A small aluminium survey boat needs its top closed and its fittings located. Datum: bow tip on the centreline; x to port, y aft, in mm.
- Cover 2 mm side plates, 400 wide over their outside from y 470 to 1,200. Ahead, they curve in at an outside radius of 1,335, then run 16 straight to a 5 mm stem radius with a 33 degree half angle.
- Hatch: 150 x 210 clear, centred at y 936.
- Arch legs: 4 x 60 tabs at x ±194, y 1,065.
- Toggle switch: 12 mm bush with a flat 5.3 aft of its axis, y 606.
- Towing boss: 16 diameter, y 142.
- Beacon at y 319: 16 mm conduit; M4 screws at ±22, ±36; a vent for the bow tank, 18.5 across corners, 30 aft. Screws and vent go into a plate welded beneath.
- Handle: M4 screws at x ±146.4, y 686 and 708; lift 320 N, spread by plates beneath.
- Antenna: 1/4-36 thread at x -160, y 1,080.
- Salt spray; 30 a year.

This is a flat cover whose accuracy lies in its hole pattern, so one laser-cut sheet suits it. I choose 5052-H32 for salt spray and 2 mm to match the side plates, which keeps both sides of the long seam alike for welding.

The sheet runs out over the tops of the sides to the full 400 mm beam. It therefore rests on them during assembly, and the seam can be welded from outside.

Welded fittings get 0.2 mm of total clearance: 16.2 mm for boss and conduit, 4.2 x 60.2 mm for the arch tabs. Screw holes are 4.5 mm for M4. The vent hole is 22 mm, so its 18.5 mm hexagon passes and seats on the plate below.

The switch hole is 12.2 mm with a flat, which stops the bush turning when its nut is tightened from outside. The hatch corners have a 14 mm radius to avoid sharp notches. Hands and leads pass there, and a sharp laser-cut edge would cut them, so the hatch's lower edge has a 0.3 mm break. The coaming welded round the hatch covers its upper edge. Welds and fittings cover the deck's other edges, which need only deburring.

The part in build123d (millimetres):

```python
"""Deck."""

from math import cos, radians, sin, tan
from build123d import *

LENGTH = 1200
BEAM = 400
SHOULDER = 470
SKIN = 2
BEND_R = 3
ROOT_GAP = 0.2  # total clearance of welded fittings, and gap between the side plates at the shoulder
ENTRY = 33
STEM_FLAT = 16
ARCH_W = 392
ARCH_T = 4
ARCH_FOOT = (1022, 1108)
ARCH_TAB = 60  # each leg stands in a slot of the deck
EYE_Y = 142
EYE_COLLAR = 16
HANDLE_Y = 697
HANDLE_H = 47
HANDLE_GRIP = 90
HANDLE_R = 100
HANDLE_SLOPE = 45
FOOT_T = 4
FOOT_SCREWS = [(17, -11), (17, 11)]
SWITCH_Y = 606
SWITCH_HOLE = 12.2
SWITCH_FLAT = 5.3  # on its bush, so that it cannot turn while its nut is tightened
ANTENNA_AT = (-160, 1080)
BEACON_Y = 319
BEACON_BOLT_SPAN, TANK_VENT_AT, TANK_VENT_HOLE = (44, 72), (0, 30), 22  # the bow tank breathes into the beacon
CONDUIT_D = 16
BOX_Y = 936
HATCH = (150, 210)
HATCH_CORNER = 14
EDGE_BREAK = 0.3  # on the hatch's lower edge, where hands and leads pass
CLEAR = {3: 3.4, 4: 4.5, 5: 5.5, 6: 6.6}  # clearance holes by screw size
SIDES = (1, -1)  # port, starboard
HALF_IN = BEAM / 2 - SKIN
STEM_CENTRE = Vector(0, BEND_R + SKIN)
BOW_WAY, BOW_OUT = Vector(sin(radians(ENTRY)), cos(radians(ENTRY))), Vector(cos(radians(ENTRY)), -sin(radians(ENTRY)))
ROLL_START, ROLL_END = STEM_CENTRE + BOW_OUT * BEND_R + BOW_WAY * STEM_FLAT, Vector(HALF_IN, SHOULDER - ROOT_GAP)
BOW_R = (ROLL_END - ROLL_START).length ** 2 / (2 * (ROLL_START - ROLL_END).dot(BOW_OUT))
BOW_CENTRE = ROLL_START - BOW_OUT * BOW_R
HANDLE_FOOT_X = (HANDLE_GRIP / 2 + HANDLE_R * sin(radians(HANDLE_SLOPE))
                 + (HANDLE_H - FOOT_T - HANDLE_R * (1 - cos(radians(HANDLE_SLOPE)))) / tan(radians(HANDLE_SLOPE)))
STANDING = (Align.CENTER, Align.MIN)


def corners(size):
    return [(sx * size[0] / 2, sy * size[1] / 2) for sx in (-1, 1) for sy in (-1, 1)]


def bow_plan(out):
    """Plan of the bow, that far outside the inner face of its plate, closed across the shoulder."""
    root = STEM_CENTRE + BOW_OUT * (BEND_R + out)
    start = ROLL_START + BOW_OUT * out
    end = ROLL_END + (ROLL_END - BOW_CENTRE).normalized() * out
    with BuildSketch() as plan:
        with BuildLine():
            RadiusArc((0, SKIN - out), root, -(BEND_R + out))
            Line(root, start)
            RadiusArc(start, end, -(BOW_R + out))
            Polyline(*([end] if out else []), ROLL_END, (0, ROLL_END.Y))
            mirror(about=Plane.YZ)
        make_face()
    return plan.sketch


HANDLE_SCREWS = [(side * (HANDLE_FOOT_X + x), HANDLE_Y + y) for side in (-1, 1) for x, y in FOOT_SCREWS]
BEACON_BOLTS = corners(BEACON_BOLT_SPAN)

with BuildPart() as deck:
    with BuildSketch():
        add(bow_plan(SKIN))
        with Locations((0, (ROLL_END.Y - SKIN + LENGTH) / 2)):
            Rectangle(BEAM - 2 * ROOT_GAP, LENGTH - ROLL_END.Y + SKIN)
        with Locations((0, (SHOULDER + LENGTH) / 2)):
            Rectangle(BEAM, LENGTH - SHOULDER)
        with Locations((0, BOX_Y)):
            RectangleRounded(*HATCH, HATCH_CORNER, mode=Mode.SUBTRACT)
        with Locations(*[(side * (ARCH_W - ARCH_T) / 2, sum(ARCH_FOOT) / 2) for side in SIDES]):
            Rectangle(ARCH_T + ROOT_GAP, ARCH_TAB + ROOT_GAP, mode=Mode.SUBTRACT)
        with Locations((0, SWITCH_Y)):
            Circle(SWITCH_HOLE / 2, mode=Mode.SUBTRACT)
            with Locations((0, SWITCH_FLAT + ROOT_GAP / 2)):
                Rectangle(SWITCH_HOLE, SKIN, align=STANDING)
    extrude(amount=-SKIN)
    hatch_edge = max(deck.faces().sort_by(Axis.Z)[0].inner_wires(), key=lambda wire: wire.length)
    chamfer(hatch_edge.edges(), EDGE_BREAK)  # the coaming covers the upper edge
    with Locations((0, EYE_Y)):
        Hole((EYE_COLLAR + ROOT_GAP) / 2)
    with Locations((0, BEACON_Y)):
        Hole((CONDUIT_D + ROOT_GAP) / 2)
        with Locations(TANK_VENT_AT):
            Hole(TANK_VENT_HOLE / 2)
        with Locations(*BEACON_BOLTS):
            Hole(CLEAR[4] / 2)
    with Locations(*HANDLE_SCREWS):
        Hole(CLEAR[4] / 2)
    with Locations(ANTENNA_AT):
        Hole(6.5 / 2)  # SMA bulkhead, 1/4-36

result = deck.part
```
